At each end of a switchgear row, the control box shows a bare side 105 mm deep and 610 mm high, with two open 25 mm cable holes 245 mm above and below its middle. A cover is needed to close that side and finish flush with the frame's own cover beside it, which stands 10 mm proud. The box offers two 5 mm pilot holes for 6.3 mm pan head tapping screws (head 12 mm across, 5.2 mm high) on its upright centre line, 150 mm above and below the middle. People brush past it in an indoor station, so nothing should stand out from its face. The row is rated IP3X, so a 2.5 mm wire must not get in. We need 1200 a year.

A flat plate would lie 8 mm too low beside its neighbour, so I fold a shallow pan from 2 mm DC01: 105 × 610 mm, with 10 mm rims on all four sides. The short rims bear on the box. The long ones stand over its bent edges, which have an outside radius of 4 mm, and clear them by 0.6 mm.

Screws through a plain face would pull it in, because it would stand 8 mm off the wall. Each screw therefore gets a conical emboss, 8 mm deep, whose 26 mm floor bears on the box at the same level as the rims. The 5.2 mm head then lies 2.8 mm below the face. Each floor has a 7 mm clearance hole.

A turret press punches the holes and forms the embosses in one set-up, before the rims are bent. That saves separate spacers. Powder coating finishes the pan.

Folding alone would not close the pan. The bent rims stop 4 mm short of each corner and leave a 2.8 mm gap there, which would let in the 2.5 mm wire that IP3X keeps out. The four corners are therefore welded shut against a copper backing, and ground to the bends' outside radius of 4 mm before coating. The cut edges of the rims would be sharp to people who brush past, so they are broken by 0.3 mm before coating.

CAD program (FreeCAD, mm):

```python
"""Box end cover.

The origin is the middle of its outer face; Y points up the box side and Z toward it.
"""

import math

import FreeCAD as App
import Part
from FreeCAD import Vector

HEIGHT = 1850
T = 2  # sheet; every bend has an inside radius of one thickness
EDGE_BREAK = 0.3  # on the cut edges of the rims
BOX_Z = 1240
END_DEPTH, END_EMBOSS = 10, 26  # pans that close the ends of the row
SCREW_HOLE = 7
BOX_D = 105


def bend(x, radius):
    """A quarter arc in the XZ plane, from the flat sheet at x up to the flange."""
    z, d = 2 * T, radius * math.sqrt(0.5)
    return Part.Arc(Vector(x, 0, z - radius), Vector(x + d, 0, z - d), Vector(x + radius, 0, z)).toShape()


def flange(reach, length, angle):
    """A flange with its outer face at reach from the Z axis, turned about that axis from +X; its bend and the next corner anticlockwise are included."""
    x = reach - 2 * T
    legs = Part.makePolygon([
        Vector(reach, 0, 2 * T),
        Vector(reach, 0, END_DEPTH - EDGE_BREAK),
        Vector(reach - EDGE_BREAK, 0, END_DEPTH),
        Vector(reach - T + EDGE_BREAK, 0, END_DEPTH),
        Vector(reach - T, 0, END_DEPTH - EDGE_BREAK),
        Vector(reach - T, 0, 2 * T),
    ])
    root = Part.makeLine(Vector(x, 0, T), Vector(x, 0, 0))
    section = Part.Face(Part.Wire([bend(x, 2 * T)] + legs.Edges + [bend(x, T), root]))
    section.translate(Vector(0, -length / 2, 0))
    rim = section.extrude(Vector(0, length, 0))
    section.translate(Vector(0, length, 0))
    corner = section.revolve(Vector(x, length / 2, 0), Vector(0, 0, 1), 90)  # welded shut and ground to the bends' radius
    return rim.fuse(corner).rotated(Vector(0, 0, 0), Vector(0, 0, 1), angle)


BOX_END_SCREWS = [Vector(0, y, 0) for y in (-150, 150)]

width, length = BOX_D, HEIGHT - BOX_Z
flat_x, flat_y = width - 4 * T, length - 4 * T
rise, top = END_DEPTH - T, END_EMBOSS / 2

sheet = Part.makeBox(flat_x, flat_y, T, Vector(-flat_x / 2, -flat_y / 2, 0))
pan = sheet.multiFuse([
    flange(width / 2, flat_y, 0),
    flange(length / 2, flat_x, 90),
    flange(width / 2, flat_y, 180),
    flange(length / 2, flat_x, 270),
]).removeSplitter()

for screw in BOX_END_SCREWS:
    pan = pan.fuse(Part.makeCone(top + rise, top, rise, screw + Vector(0, 0, T)))
    pan = pan.cut(Part.makeCone(top + rise, top, rise, screw))
    pan = pan.cut(Part.makeCylinder(SCREW_HOLE / 2, END_DEPTH, screw))

result = pan.removeSplitter()
Part.show(result)
```
